The stem of a reading lamp's shade joint hangs the lampholder from a pivot and leads a 6 mm sleeved mains lead down to it; the lead bends over the stem's upper end by up to 60 degrees each time the shade is tilted. Distances run down from the pivot's axis: a drum has a 10.1 mm socket with its floor at 2 mm, the ball around it reaches 11 mm and leaves a notch that is open at one side and has its other side 5.2 mm from the stem's axis, and at 20 mm a 0.6 mm sheet cup with a 10.2 mm hole must be trapped against the lampholder, whose M10x1 entry is 12 mm deep. Per year 12,000 are needed, and each must take 0.6 N m in dry rooms.

The lead sets the inside: a 6.5 mm bore passes the sleeving, and its upper mouth is rounded to R1.5 so that tilting doesn't saw at it.

Outside, a 10 mm neck fits the drum's socket with a brazing gap and swings in the notch 0.2 mm clear of its one side. At 11.5 mm, half a millimetre clear of the ball, it steps out to 12.5 mm. That larger body ends at 20 mm and gives the cup a shoulder, which the 10 mm neck alone could not do with a 10.2 mm hole. The M10x1 spigot below is 10 mm long, short enough not to bottom in the holder.

The weakest section is the thread relief, with about 1 mm of wall. There 0.6 N m over 42 mm³ gives 14 MPa. Unleaded mild steel is turned, drilled and threaded, then brazed to the drum before both are plated.

The part in CadQuery (millimetres):

```python
"""Swivel stem."""

import cadquery as cq

RELIEF_W = 1.8
LEAD = 0.7
EDGE = 0.5  # radius of turned corners
CORD_HOLE = 6.5
BELL_R = 1.5
STEM_NECK = 10
STEM_TIP = 2
STEM_SHOULDER = 11.5
STEM_D = 12.5
STEM_END = 20
NIPPLE_D = 10
NIPPLE_L = 10


def spigot(d, length, z=0, way=-1):
    """Corners of a threaded spigot with its relief, from the shoulder at z to the tip."""
    r, root = d / 2, d / 2 - LEAD
    return [(root, z), (root, z + way * RELIEF_W), (r, z + way * (RELIEF_W + LEAD)), (r, z + way * (length - LEAD)), (root, z + way * length)]


def turned_corner(edge):
    """Whether an edge is one of the shoulder's two corners or the root of the nipple."""
    if edge.geomType() != "CIRCLE":
        return False
    z = edge.Center().z
    at_shoulder = abs(z + STEM_SHOULDER) < 0.01
    at_root = abs(z + STEM_END) < 0.01 and edge.radius() < NIPPLE_D / 2
    return at_shoulder or at_root


r, body = STEM_NECK / 2, STEM_D / 2
result = (
    cq.Workplane("XZ")
    .polyline([(0, -STEM_TIP), (r, -STEM_TIP), (r, -STEM_SHOULDER), (body, -STEM_SHOULDER), (body, -STEM_END),
               *spigot(NIPPLE_D, NIPPLE_L, -STEM_END), (0, -STEM_END - NIPPLE_L)])
    .close()
    .revolve(360, (0, 0), (0, 1))
    .edges()
    .filter(turned_corner)
    .fillet(EDGE)
    .faces(">Z")
    .workplane()
    .hole(CORD_HOLE)
    # bell mouth of the cord hole
    .faces(">Z")
    .edges(cq.selectors.RadiusNthSelector(0))
    .fillet(BELL_R)
)
```
